We need the outer cover of a pole-mounted network switch. It keeps the rain off and hangs the whole unit, 1.05 kg, from the pole. Measure z up from the unit's foot, y back from the front face and x from the middle.

A loaded tray slides in from below: 203 mm wide at z 21, 199 at its top, z 262. Its heat sink reaches z 268 and comes forward to y 8.4. Above z 45 the tray's back lies at y 55, with runners to y 56.4 at z 134 and to 55.3 at the top. A flat ledge along each of its sides runs from y 44.6 to 46.8. Two 3.5 mm countersunk screws enter from behind at x ±60, z 40, into tray bosses that end at y 66. A door closes the front below z 134, and its tongue rises 1.8 mm behind your edge, from y 2.5.

Poles are 40 to 100 mm. Two steel bands, 12 mm wide, pull 450 N each, and neither may cross the door. The front carries a label of 85 x 54. Full sun, -40 to +70 °C; 20,000 a year; at most 80 mm deep.

Sun and rain call for ASA, and the volume for injection moulding. I make the hood one sleeve, closed at the top, so there is no joint above the door. A long core draws out below. Its 0.5° draft against 0.2° outside lets the wall grow from 2.2 mm at the foot to about 3.7 at the top, and the gate sits on the roof.

Above a ramp the back is set in by 8.7 mm, which makes room for the bands. Two pairs of ribs cross it at z 109 and 236.5. In the middle of each pair a bridge 24 mm wide covers a way 14 x 2.2 mm, so the band squeezes the bridge against the pole. With the band at 60° a side, 2 x 450 x sin 60° = 780 N would bend a bridge 2.8 mm thick, flush with the lower back, to about 780 x 14 / 12 / 31 = 29 MPa, if it spreads evenly. That is too much: ASA yields at about 30 MPa at 70 °C, and creeps well below that under a band that pulls for years. So the ribs and bridges stand 2.5 mm further back than the lower back, which makes the bridge 5.3 mm thick. A 40 mm pole then turns the band to 67° a side, and 2 x 450 x sin 67° = 830 N gives 830 x 14 / 12 / 112 = 9 MPa, under a third of that yield. The hood stays 71 mm deep.

A shallow groove centres the pole. Side slides form the loops for light ties and half of each band's way. Ribs inside guide the tray, and a recess 0.5 mm deep takes the label.

CAD program (FreeCAD, mm):

```python
"""Hood."""

import FreeCAD as App
import Part
from FreeCAD import Vector
from math import radians, tan

HEIGHT, WIDTH, DEPTH = 304, 212, 71
WALL, EDGE_R, GAP = 2.2, 7, 0.3
DRAFT = 0.5
HOOD_TAPER = 0.2  # the sides close in toward the top
BACK, KNEE = 68.5, 49.2  # the back face, and where the sides turn into the bevels
SIDE_SLOPE = 2.5
BEVEL = 42
ROOF_SLOPE = 3.5
RIM_SLOPE = 1
POLE_R, POLE_DEEP = 20, 3
SEAM, RIM, RIM_STEP_Y, RIM_STEP = 134, 21.2, 43, 1.8
LABEL_AT, LABEL = (-47, 262), (86, 55)
LOOPS_Z, LOOP_HIGH, LOOP_BACK, LOOP_BAR = (109, 236.5), 21, 57.5, 2.5
BAND_SLOT, BAND_Y = 14, (43, 53.5)  # for a worm-drive band 12 wide
UPPER_BACK, STEP_Z, STEP_SLOPE = 59.8, 55, 13
BRIDGE_HALF, BRIDGE_WAY, BRIDGE_SLOPE = 12, 2.2, 15  # for poles of 40 to 100
BRIDGE_BACK = 2.5  # the ribs and bridges stand this far behind the lower back, for a bridge 5.3 thick
PAD_X, PAD_Z = 80.5, (155, 213)
REBATE_Y, REBATE_TOP, REBATE_DEEP = (20, 31), 30.5, 0.6
HOOD_SCREWS = [(-60, 40), (60, 40)]
LEDGE = 46.8
TRAY_TOP = 262
LEDGE_IN = LEDGE - WALL


def slope(degrees):
    return tan(radians(degrees))


def polygon(points):
    """A flat face with these corners."""
    return Part.Face(Part.makePolygon(points + points[:1]))


def frustum(bottom, top):
    """A flat-sided solid between two outlines whose edges are parallel."""
    pairs = list(zip(bottom, top))
    faces = [polygon(bottom), polygon(top)]
    for (a, b), (c, d) in zip(pairs, pairs[1:] + pairs[:1]):
        faces.append(polygon([a, c, d, b]))
    return Part.Solid(Part.Shell(faces))


def upright(points, z, high):
    """An outline in x and y, extruded upward from z."""
    return polygon([Vector(x, y, z) for x, y in points]).extrude(Vector(0, 0, high))


def crosswise(points, start, end):
    """An outline in y and z, extruded along x."""
    return polygon([Vector(start, y, z) for y, z in points]).extrude(Vector(end - start, 0, 0))


def with_mirrored(half):
    return half.fuse(half.mirror(Vector(0, 0, 0), Vector(1, 0, 0)))


def rib(x, z, wide, long, tip, root):
    """A drafted rib along y, wide by long at its tip."""
    grown = 2 * (tip - root) * slope(DRAFT)
    root_x, root_z = (wide + grown) / 2, (long + grown) / 2
    return Part.makeWedge(
        x - root_x, root, z - root_z, z - long / 2, x - wide / 2,
        x + root_x, tip, z + root_z, z + long / 2, x + wide / 2,
    )


def both(half):
    return half + [(-x, y) for x, y in reversed(half)]


def side_x(y, inset=0):
    return WIDTH / 2 + (EDGE_R - y) * slope(SIDE_SLOPE) - inset


def section(inset, front, deeper=0, back=BACK):
    """Corners of the case's cross-section, with sides, bevels and back moved in by inset."""
    knee, back = KNEE + deeper - inset * slope((90 - SIDE_SLOPE - BEVEL) / 2), back + deeper - inset
    return both([
        (side_x(front, inset), front),
        (side_x(knee, inset), knee),
        (side_x(knee, inset) - (back - knee) / slope(BEVEL), back),
    ])


def beyond(origin, normal):
    """A block that fills the space on the normal's side of a plane."""
    block = Part.makeBox(1000, 1000, 400, Vector(-500, -500, 0))
    block.Placement = App.Placement(origin, App.Rotation(Vector(0, 0, 1), normal))
    return block


def case(inset=0, taper=HOOD_TAPER, front=(0, 0), roof=0, radius=EDGE_R, deeper=0, back=BACK):
    """The closed case, or with an inset the room in it. front: that face's depth at the seam, and its draft."""
    ends = (-30, HEIGHT + 10)
    insets = [inset + (z - RIM) * slope(taper) for z in ends]
    outlines = []
    for z, i in zip(ends, insets):
        corners = section(i, front[0] + (z - SEAM) * slope(front[1]), deeper, back)
        outlines.append([Vector(x, y, z) for x, y in corners])
    pole = Part.makeCone(
        POLE_R + insets[0], POLE_R + insets[1], ends[1] - ends[0],
        Vector(0, BACK + deeper + POLE_R - POLE_DEEP, ends[0]), Vector(0, 0, 1),
    )
    body = frustum(*outlines).cut(
        beyond(Vector(0, EDGE_R, HEIGHT - roof), Vector(0, slope(ROOF_SLOPE), 1))
    )
    edges = [e for e in body.Edges if e.CenterOfMass.z > 0]
    return body.makeFillet(radius, edges).cut(pole)


def stepped_case(inset=0, taper=HOOD_TAPER, **sizes):
    """The hood's shape: above a ramp its back is set in, to make room for the pole bands."""
    ramp = Vector(0, BACK - inset - (STEP_Z - RIM) * slope(taper), STEP_Z)
    lower = case(inset, taper, **sizes).cut(beyond(ramp, Vector(0, 1, slope(STEP_SLOPE))))
    return lower.fuse(case(inset, taper, back=UPPER_BACK, **sizes))


def hood_room():
    # a rebate in the foot of each side wall
    rebate = upright(both([(side_x(y, WALL - REBATE_DEEP), y) for y in REBATE_Y]), 0, REBATE_TOP)
    return stepped_case(WALL, DRAFT, front=(WALL, DRAFT), roof=3.4, radius=4).fuse(rebate)


def below_rim():
    """All that lies below and before the hood's edge."""
    rim = lambda y: RIM - (y - EDGE_R) * slope(RIM_SLOPE)
    y = EDGE_R + GAP / 2
    block = crosswise([
        (-40, -40), (110, -40), (110, rim(110) - RIM_STEP),
        (RIM_STEP_Y, rim(RIM_STEP_Y) - RIM_STEP), (RIM_STEP_Y, rim(RIM_STEP_Y)),
        (y, rim(y)), (y, SEAM), (-40, SEAM),
    ], -WIDTH, WIDTH)
    corner = Vector(0, y, rim(y))
    edge = min(block.Edges, key=lambda e: (e.CenterOfMass - corner).Length)
    return block.makeFillet(4, [edge])


def hood_back(z):
    return BACK - (z - RIM) * slope(HOOD_TAPER)


def loop_bar_x(z):
    return side_x(LOOP_BACK, (z - RIM) * slope(HOOD_TAPER)) - LOOP_BAR


def band_zone(z, high, draft, across=(-WIDTH, WIDTH)):
    """A drafted slab across the case's back, high at the loops' front."""
    near, far = BAND_Y[0], DEPTH
    half = high / 2
    half_far = half + (far - near) * slope(draft)
    return crosswise(
        [(near, z - half), (far, z - half_far), (far, z + half_far), (near, z + half)], *across
    )


def band_way(z):
    """The window of a loop, and the way along the bevel behind it."""
    bar, (near, far) = loop_bar_x(z), BAND_Y
    way = upright([
        (bar + 8, near), (bar + 2.3, near), (bar + 1.9, near + 6.5), (bar - 9, far + 6.5),
        (bar, far + 6.5), (bar, far), (bar + 8, far),
    ], z - BAND_SLOT, 2 * BAND_SLOT)
    return with_mirrored(way.common(band_zone(z, BAND_SLOT, 1)))


def bridge_way(z):
    """Half of a pole band's way under its bridge, widening outward"""
    floor, far = UPPER_BACK - (z - BAND_SLOT / 2 - RIM) * slope(HOOD_TAPER), BRIDGE_HALF + 1
    return upright([
        (0, floor), (far, floor),
        (far, floor + BRIDGE_WAY + far * slope(BRIDGE_SLOPE)), (0, floor + BRIDGE_WAY),
    ], z - BAND_SLOT / 2, BAND_SLOT)


def band_channel(z):
    """Two ribs across the back. They carry a loop's bar at each end, and in the middle a bridge that the band squeezes against the pole."""
    bar, back = loop_bar_x(z), hood_back(z) + BRIDGE_BACK
    pole = Part.makeCylinder(POLE_R, HEIGHT, Vector(0, back + POLE_R - POLE_DEEP, 0))
    half = upright([
        (0, BAND_Y[0]), (bar + 5, BAND_Y[0]), (bar + 5, LOOP_BACK), (bar, LOOP_BACK),
        (PAD_X, DEPTH), (PAD_X - 3, DEPTH), (PAD_X - 6, back), (0, back),
    ], 0, HEIGHT)
    half = half.cut(pole)
    half = half.common(band_zone(z, LOOP_HIGH + 1.5, -3))
    half = half.common(case(deeper=20))
    half = half.cut(band_zone(z, BAND_SLOT, 1, (BRIDGE_HALF, bar)))
    half = half.cut(bridge_way(z))
    return with_mirrored(half)


pad = rib(PAD_X, sum(PAD_Z) / 2, WALL, PAD_Z[1] - PAD_Z[0], DEPTH, UPPER_BACK - 2)
pad_ends = [
    e for e in pad.Edges if e.CenterOfMass.y > DEPTH - 0.01 and abs(e.Length - WALL) < 0.01
]
pads = with_mirrored(pad.makeChamfer(3.5, pad_ends))

hood = stepped_case()
for z in LOOPS_Z:
    hood = hood.fuse(band_channel(z))
hood = hood.fuse(pads).cut(hood_room()).cut(below_rim())
for z in LOOPS_Z:
    hood = hood.cut(band_way(z))

label = Part.makeBox(
    LABEL[0], 0.5, LABEL[1],
    Vector(LABEL_AT[0] - LABEL[0] / 2, 0, LABEL_AT[1] - LABEL[1] / 2),
)
label = label.makeFillet(3, [e for e in label.Edges if e.Length < 1])
hood = hood.cut(label)

# guide ribs over the tray's ledges
guide_high = HEIGHT - TRAY_TOP + 20
guide_grown = 2 * guide_high * slope(DRAFT)


def guide_end(z, grown):
    x, y = 99.5, LEDGE_IN - GAP - 0.9
    half_x, half_y = (4 + grown) / 2, (1.3 + grown) / 2
    return [
        Vector(x - half_x, y - half_y, z), Vector(x + half_x, y - half_y, z),
        Vector(x + half_x, y + half_y, z), Vector(x - half_x, y + half_y, z),
    ]


guides = with_mirrored(frustum(
    guide_end(TRAY_TOP - 25, 0),
    guide_end(TRAY_TOP - 25 + guide_high, guide_grown),
))
hood = hood.fuse(guides)

# countersunk screw holes, open above the sloping back
for x, z in HOOD_SCREWS:
    origin = Vector(x, hood_back(z), z)
    profile = [(0, -6), (1.9, -6), (1.9, 1.9 - 3.3), (3.3, 0), (3.3, 1), (0, 1)]
    screw = polygon([origin + Vector(r, y, 0) for r, y in profile]).revolve(
        origin, Vector(0, 1, 0), 360
    )
    hood = hood.cut(screw)

result = hood.removeSplitter()
Part.show(result)
```
